Design the front half of the crew sphere for a submersible that dives to 11,000 m, where the sea presses with 115 MPa. The other half has an 1,800 mm inside diameter at the joint, and the two are joined all round. You choose where the joint runs.

From the sphere's centre, three window seats point outward: one straight ahead and 15.5° down, and two at 42° to each side and 11.5° down. Each seat's rim is a cone of 55° half-angle, 110 mm in radius at 893 mm from the centre. Four leg tubes, 140 mm across, aim at the centre from feet 640 mm to each side, 300 mm ahead and behind, and 1,390 mm below. The other half takes a hatch seat at the very top, reaching 25° from the vertical, and two cable entries high at the back. One a year.

A window opening spans about 13° each side of its axis. The side windows dip only 11.5°, so a level joint would cut them, and an upright one would cut the hatch. I tilt the joint 45°. Windows and legs then all fall in this half, clear of the weld.

It is hot pressed between dies in titanium grade 2, with a 105 mm wall. The surfaces are conical bands, and the first one, 6.5° high, gives 3.25° of draft at the rim. Each window gets a conical opening with a flat round it inside. Each leg gets a flat 160 mm across, so that a square-cut tube sits on it.

Mean wall stress is 115 × 1,005² / (1,005² − 900²) = 580 MPa. Grade 2 yields at about 275 MPa, so the part fails its depth. The shape needs an alloy above 900 MPa.

The part in CadQuery (millimetres):

```python
"""Front hemisphere, drawn with the sphere's centre on the origin and the joint on z = 0; its +z points ahead and 45 degrees down in the vessel.
CENTRE, windows and feet are given in the vessel's frame, where z is up and the bow points to -y, and are then turned into this one."""

import math
import cadquery as cq

SIDES = (-1, 1)
TUBE = 120
KEEL_X = 640
SHOE = 60
KEEL_TOP = SHOE + TUBE
CENTRE = cq.Vector(0, 0, 1620)
BORE_R, HULL_R = 900, 1005
CHORDS = (0, 6.5, *range(10, 91, 4))  # latitudes of the dies' chords, which give draft at the equator
EQUATOR_TILT, SEAT_ANGLE = 45, 55
VIEWPORTS = [(0, 15.5), (-42, 11.5), (42, 11.5)]  # bearing from ahead, dip
LEG_Y = 300
LEG_D = 140
FOOT_Z = KEEL_TOP + 20 + 10 + 20


def polar(r, angle):
    return r * math.cos(math.radians(angle)), r * math.sin(math.radians(angle))


def facing(at, way):
    """A place whose z points that way."""
    return cq.Location(cq.Plane(at, cq.Vector(0, 1, 0).cross(way), way))


def turned(*profile):
    """A piece of revolution about z, from points (radius, z)."""
    return cq.Workplane("XZ").polyline(profile).close().revolve(360, (0, 0, 0), (0, 1, 0))


def aimed(bearing, dip):
    """The sphere's centre, with z along that line of sight."""
    return cq.Location(CENTRE, cq.Vector(0, 0, 1), bearing) * cq.Location(cq.Vector(0, 0, 0), cq.Vector(1, 0, 0), 90 + dip)


def chords(radius):
    return [polar(radius, latitude) for latitude in CHORDS]


def half_sphere(inner, outer, cuts, lands):
    return (
        turned(*chords(outer), *chords(inner)[::-1])
        .union(cq.Workplane().newObject(lands))
        .cut(cq.Workplane().newObject(cuts))
    )


def seat_cone(r, h, angle, up):
    """A point on the cone in which a seat is welded into the hull."""
    return r + up * math.tan(math.radians(angle)), h + up


WINDOW_CONE = (110, 893, SEAT_ANGLE)
FRONT_HALF = cq.Location(CENTRE, cq.Vector(1, 0, 0), 180 - EQUATOR_TILT)


def opening(cone):
    """The cone that takes a seat, and the flat round it within the sphere."""
    (r, h), high = seat_cone(*cone, -4), seat_cone(*cone, 130)
    flat = math.sqrt(BORE_R ** 2 - h ** 2) + 5
    return turned((0, h), (r, h), high, (high[0], 1100), (0, 1100)), turned((0, h), (flat, h), (flat, BORE_R + 5), (0, BORE_R + 5))


def front_faces():
    to_half = FRONT_HALF.inverse
    cone, flat = opening(WINDOW_CONE)
    windows = [to_half * aimed(*port) for port in VIEWPORTS]
    cones = [cone.val().moved(place) for place in windows]
    flats = [flat.val().moved(place) for place in windows]
    land = turned((0, HULL_R - 20), (LEG_D / 2 + 75, HULL_R - 20), (LEG_D / 2 + 10, HULL_R + 1), (0, HULL_R + 1))
    legs = [
        land.val().moved(to_half * facing(CENTRE, cq.Vector(side * KEEL_X, end * LEG_Y, FOOT_Z) - CENTRE))
        for side in SIDES
        for end in SIDES
    ]
    return cones, [*flats, *legs]


result = half_sphere(BORE_R, HULL_R, *front_faces())
```
